Under the tugger's steering turntable hangs a traction motor in a round housing, 140 mm in diameter. One end of the unit has its own ears. This part holds the other end, and it must stay on the turntable when the motor is taken out downward.

Measure from the motor's axis. The turntable's flat underside is 131 above, with M10 countersunk screws coming down 68 either side. A separate lower half closes round the housing from below; its M10 screws come up 83 either side, and it ends 0.5 below the axis. The middle plane of all four screws is 62 from the wheel's middle. Five motor leads cross over the housing here, within 42 either side and nowhere lower than 84 up.

In a hard stop half the wheel's load, 2,840 N, pushes up through the housing. 200 a year.

The motor has to leave downward, so the ring round it is split at the axis and this is the upper half. It ends 0.5 mm above the axis. With the lower half that makes a 1 mm gap, so the screws clamp the housing before the halves meet.

It is milled from 20 mm plate in 6061-T6. The half bore matches the 140 mm housing, and 2,840 N on 140 × 20 mm gives 1.0 MPa.

Two legs, each 45 mm wide at the top, reach the turntable. Between them is a 100 mm wide way whose floor lies 80 mm above the axis. The leads pass over it with 4 mm to spare, and 10 mm of metal remains over the housing.

All four M10 threads are 23 mm deep, 2.3 diameters, because they are cut in aluminium.

CAD program (CadQuery, mm):

```python
"""Motor saddle. It stays on the turntable. The traction unit comes away downward by four screws, the lower half's and the ears', and five plugs.

The origin is on the motor's axis, at the wheel's middle. y points up, and z runs along the axis toward this part.
"""

import cadquery as cq

leg_top = 131
saddle_leg = (68, 62)
housing_d, saddle_half, saddle_t, saddle_way, saddle_gap = 140, 95, 20, (50, 80), 1  # the motor lies in a split saddle, with a way over it for the leads
saddle_z = saddle_leg[1] - saddle_t / 2
saddle_screw_x = 83


PITCH = {3: 0.5, 4: 0.7, 5: 0.8, 6: 1, 8: 1.25, 10: 1.5, 12: 1.75, 16: 2}


def tapped(d, depth):
    """A blind thread down from y = 0; the drill goes three pitches further, with its point."""
    drill = round(d - PITCH[d] + 0.01, 1)
    drill_depth = depth + 3 * PITCH[d]
    return (
        cq.Workplane("XY")
        .polyline([
            (0, 0),
            (d / 2, 0),
            (d / 2, -depth),
            (drill / 2, -depth),
            (drill / 2, -drill_depth),
            (0, -drill_depth - 0.3 * drill),
        ])
        .close()
        .revolve(360, (0, 0, 0), (0, 1, 0))
    )


way = (
    cq.Workplane("XY", origin=(0, saddle_way[1], saddle_z))
    .box(2 * saddle_way[0], leg_top - saddle_way[1], saddle_t, centered=(True, False, False))
    .edges("|Z and <Y")
    .fillet(11)
)
bore = cq.Workplane("XY", origin=(0, 0, saddle_z)).circle(housing_d / 2).extrude(saddle_t)

saddle = (
    cq.Workplane("XY", origin=(0, saddle_gap / 2, saddle_z))
    .box(2 * saddle_half, leg_top - saddle_gap / 2, saddle_t, centered=(True, False, False))
    .cut(way)
    .edges("|Z and (<X or >X or >Y)")
    .fillet(2)
    .cut(bore)
)

leg_tap = tapped(10, 23)
screw_tap = leg_tap.rotate((0, 0, 0), (0, 0, 1), 180)
for side in (-1, 1):
    saddle = saddle.cut(leg_tap.translate((side * saddle_leg[0], leg_top, saddle_leg[1])))
    saddle = saddle.cut(screw_tap.translate((side * saddle_screw_x, saddle_gap / 2, saddle_leg[1])))

result = saddle
```
